Each of the two output terminals of a current transformer brings 6.65 A from a lead inside the case to a meter wire outside. Heights count from the inner face of the case's top wall, with up as positive.

1. The wall is 4 mm thick, with a hole 8.96 mm square and 0.4 mm corner radii. The part comes from inside and must stop against a flat 14 mm square.
2. Outside, a ring or fork lug is clamped by a No. 10-32 screw, 9.5 mm long, under washers 2.1 mm thick together. The lug must sit at least 5 mm clear of the wall.
3. The screw is tightened to 2 N m, and the wire may pull sideways with 130 N.
4. Inside, a stranded AWG14 lead is soldered on before the part enters the wall. Resin then surrounds the joint.
5. 20,000 a year.

Copper carries the current, takes solder and can be cold headed, which forms the whole blank from wire in two blows with little waste.

The 9 mm square is 0.04 mm larger than its hole, so it presses in and passes the screw's torque to the wall through its flats. It is 10 mm high: 4 mm in the wall and 6 mm outside, where its top is the seat for the lug. Below it, a flange 14 mm in diameter and 1.5 mm thick stops it and resists an upward pull.

A 6.5 mm round tail hangs below the flange. Its 2.2 mm cross hole, 5 mm under the wall's face, takes the lead for soldering.

The thread is 10.2 mm deep, while the screw reaches 7.4 mm without a lug, so it cannot bottom. The drill's point ends about 1.2 mm above the cross hole. Tumbling breaks the edges, which helps the square enter.

The part in CadQuery (millimetres):

```python
"""Terminal post."""

from math import radians, tan
import cadquery as cq

POST, POST_CORNER = 9, 0.4  # square
POST_HEIGHT = 10  # over its flange
FLANGE, FLANGE_HEIGHT = 14, 1.5  # bears on the wall from inside
TAIL, TAIL_LENGTH, EYE, EYE_AT = 6.5, 6, 2.2, 5  # solder tail, and the lead's hole below the wall
THREAD = 4.83
COUNTERSINK, TAP_DEPTH, TAP_DRILL, DRILL_DEPTH, DRILL_POINT = 5.3, 10.2, 4.05, 11.5, 118


def terminal_blank():
    """The post as headed: the square stands on z = 0; flange and solder tail hang below it."""
    square = cq.Workplane("XY").rect(POST, POST).extrude(POST_HEIGHT).edges("|Z").fillet(POST_CORNER)
    flange = cq.Workplane("XY").circle(FLANGE / 2).extrude(-FLANGE_HEIGHT)
    tail = cq.Workplane("XY").circle(TAIL / 2).extrude(-(FLANGE_HEIGHT + TAIL_LENGTH))
    return square.union(flange).union(tail)


blank = terminal_blank()
drill = (
    cq.Workplane("XZ")
    .polyline([
        (0, POST_HEIGHT),
        (TAP_DRILL / 2, POST_HEIGHT),
        (TAP_DRILL / 2, POST_HEIGHT - DRILL_DEPTH),
        (0, POST_HEIGHT - DRILL_DEPTH - TAP_DRILL / 2 / tan(radians(DRILL_POINT / 2))),
    ])
    .close()
    .revolve(360, (0, 0), (0, 1))
)
eye = cq.Workplane("XZ", origin=(0, 0, -EYE_AT)).circle(EYE / 2).extrude(TAIL, both=True)
post = (
    blank.faces(">Z").workplane(origin=(0, 0, POST_HEIGHT))
    .cskHole(THREAD, COUNTERSINK, 90, depth=TAP_DEPTH)
    .cut(drill)
    .cut(eye)
)

result = post
```
